A small turning catch keeps a drone's arm lock from opening in flight.
- It turns by thumb through 90° on a 4 mm shoulder screw. The shoulder is 4 long, and a wave washer takes 0.9 of that.
- Datum: the pivot, on the catch's seat. Shut, it must cover the lock lever's lip, which lies 5.5 to 9.5 mm away along +x, with its top 0.3 below the seat. At the lip's far edge, 9.5 mm from the pivot, the lever's front wall rises higher than the catch, and the catch must turn clear of it. Open, it must leave the lip free to rise.
- A fixed boss, 9 wide, has its face at y 5.2. A 2.5 mm sprung ball with 0.8 of stroke comes out of that face, 2.1 above the seat, and should hold the catch at both ends of its turn. The boss may also limit the turn.
- Load: rotor vibration, and a lever spring that already pushes the lever shut.
- Rain, dust, gloved hands. 480 a year.

The shoulder leaves 3.1 mm beside the washer, so 3 mm sheet fits and still turns. Everything else is a flat outline: I cut it by laser from 5052-H32, then ream the pivot hole to 4.05 mm.

The hub has a 5 mm radius. Turned open, it stays 0.5 mm clear of the lip. Shut, a nose reaches 9 mm from the pivot and covers 3.5 of the lip's 4 mm. A tail at right angles to it, 14 mm long and 7 wide, gives the thumb its lever.

Two 90° notches, a quarter turn apart, take the ball at each end of the travel. The straight flanks beside them pass 0.2 mm from the boss, so the catch runs about 2.5° past a notch and then stops on the boss itself. No separate stop pins are needed. The nose's end is rounded to 3.4 mm, so it swings within 9.22 mm of the pivot and passes the lever's wall by 0.28 mm; square corners would reach 10.3 mm and hit it.

CAD program (CadQuery, mm):

```python
"""Safety catch."""

import cadquery as cq

CATCH_R, CATCH_NOSE, CATCH_TAIL, CATCH_W, CATCH_T, CATCH_TURN = 5, 9, 14, 7, 3, 90
NOTCH_ROOT = 4
SHOULDER_RUN = 4.05

inner = CATCH_W - CATCH_R

# the nose covers the lever's lip, the tail is for the thumb; their flanks stop on the boss
nose = (
    cq.Workplane("XY")
    .box(CATCH_NOSE, CATCH_W, CATCH_T, centered=False)
    .edges("|Z and >X")
    .fillet(CATCH_W / 2 - 0.1)
    .translate((0, CATCH_R - CATCH_W, 0))
)
tail = (
    cq.Workplane("XY")
    .box(CATCH_W, CATCH_TAIL, CATCH_T, centered=False)
    .edges("|Z and <Y")
    .fillet(inner)
    .translate((-CATCH_R, -CATCH_TAIL, 0))
)
catch = cq.Workplane("XY").circle(CATCH_R).extrude(CATCH_T).union(nose).union(tail)

notch = (
    cq.Workplane("XY")
    .rect(CATCH_R, CATCH_R, centered=False)
    .extrude(CATCH_T)
    .rotate((0, 0, 0), (0, 0, 1), -45)
    .translate((NOTCH_ROOT, 0, 0))
)
for angle in (90, 90 + CATCH_TURN):
    catch = catch.cut(notch.rotate((0, 0, 0), (0, 0, 1), angle))

catch = catch.cut(cq.Workplane("XY").circle(SHOULDER_RUN / 2).extrude(CATCH_T))

result = catch
```
